- Job: carry the lower edge of the upright switchgear plate in an extruder's cabinet. A second rail holds the plate's top.
- Datum: the right end of the frame, and the top of the floor sheet on which this rail stands.
- Under the floor sheet, two frame members 40 mm wide run from front to back, centred 20 and 712 mm from the right end.
- The plate is 600 mm wide and stands flat against the rail's rear face. Two M6 screws hold its lower edge, 96 and 636 mm from the right end and 27.5 mm above the floor.
- The plate goes in and comes out through the rear door, so only the rear can be reached.
- Load: plate and switchgear weigh about 40 kg. Assume that this rail takes all of it.
- Dry, ventilated cabinet.
- Quantity: 12 a year.

Two screws must be driven from behind into something that stands firmly on a thin floor. A 749 mm length of 40 × 40 × 3 tube in 304 does this. It reaches over both frame members below, so the weight goes into them and not into the floor sheet.

Each screw carries about 195 N and lies 76 mm inside the nearer member. That is 15 Nm of bending, or 3 MPa in this section, so strength doesn't decide the size. The tube's height does help: the screws need a face that reaches well above 27.5 mm, and at 40 mm there are 12.5 mm left over them.

The inside of the tube is out of reach, so each screw gets an M6 rivet nut in a 9 mm hole through the rear wall only. The hole is countersunk to 12 mm, which lets the plate lie flat on the rail. The tube is sawn to length, drilled and welded in.

The part in FreeCAD (millimetres):

```python
"""Lower plate rail.

X runs from the rail's left end to the frame's right end, at 749. Y points to the rear and Z up,
both from the tube's middle, which lies 20 above the floor sheet.
"""

import math
import FreeCAD as App
import Part
from FreeCAD import Vector

LENGTH = 2400
TOP = 1180
SKIRT = 125
BULKHEAD_X = 955
SKIN, THIN = 2, 1.5  # sheet of the cabinet; of doors, guards and hoods
TUBE = 40
TUBE_WALL = 3
TUBE_R = 4
HALF = TUBE / 2
TOP_RAIL_Z = TOP - SKIN - HALF
FLOOR_Z = SKIRT + TUBE
POST_X = (SKIN + HALF, BULKHEAD_X + SKIN + HALF, 1686, LENGTH - SKIN - HALF)
PLATE_RAIL_Z = (FLOOR_Z + THIN + HALF, TOP_RAIL_Z - TUBE)
SHORT_RAIL = POST_X[2] - POST_X[1] + TUBE
DOOR_X = (380, 1331, 2032)
DOOR_Z = 652
PANEL_SCREWS = [(x, y) for x in (-270, 270) for y in (-458, 458)]
RIVET_NUT = {5: (7, 10, 12, 7), 6: (9, 12, 14, 8)}  # hole, countersunk head, length as set, length of thread


def rounded(length, width, radius):
    """Square bar along X with rounded long edges."""
    bar = Part.makeBox(length, width, width, Vector(0, -width / 2, -width / 2))
    return bar.makeFillet(radius, [e for e in bar.Edges if e.BoundBox.XLength > length / 2])


def countersunk(diameter, mouth, end, at):
    """A cone of 45 degrees that narrows to the diameter at its end."""
    depth = abs(end - mouth)
    x, z = at
    return Part.makeCone(diameter / 2 + depth, diameter / 2, depth, Vector(x, mouth, z), Vector(0, end - mouth, 0))


def bored(diameter, mouth, end, at, lead=1):
    """A seat with its lead-in."""
    x, z = at
    hole = Part.makeCylinder(diameter / 2, abs(end - mouth), Vector(x, mouth, z), Vector(0, end - mouth, 0))
    return hole.fuse(countersunk(diameter - 0.4, mouth, mouth + math.copysign(lead + 0.2, end - mouth), at))


def rivet_nut_hole(size, mouth, end, at):
    body, head, *_ = RIVET_NUT[size]
    return bored(body, mouth, end, at, (head - body) / 2)


def make_frame_tube(length, holes=()):
    """Square tube along X; holes take rivet nuts in its rear wall."""
    tube = rounded(length, TUBE, TUBE_R)
    tube = tube.cut(rounded(length, TUBE - 2 * TUBE_WALL, TUBE_R - TUBE_WALL))
    for at in holes:
        tube = tube.cut(rivet_nut_hole(6, HALF, 0, at))
    return tube.removeSplitter()


height = PLATE_RAIL_Z[0]

holes = [(DOOR_X[2] - x - (LENGTH - SKIN - SHORT_RAIL), DOOR_Z + y - height) for x, y in PANEL_SCREWS]

result = make_frame_tube(SHORT_RAIL, [(x, z) for x, z in holes if abs(z) < HALF])
Part.show(result)
```
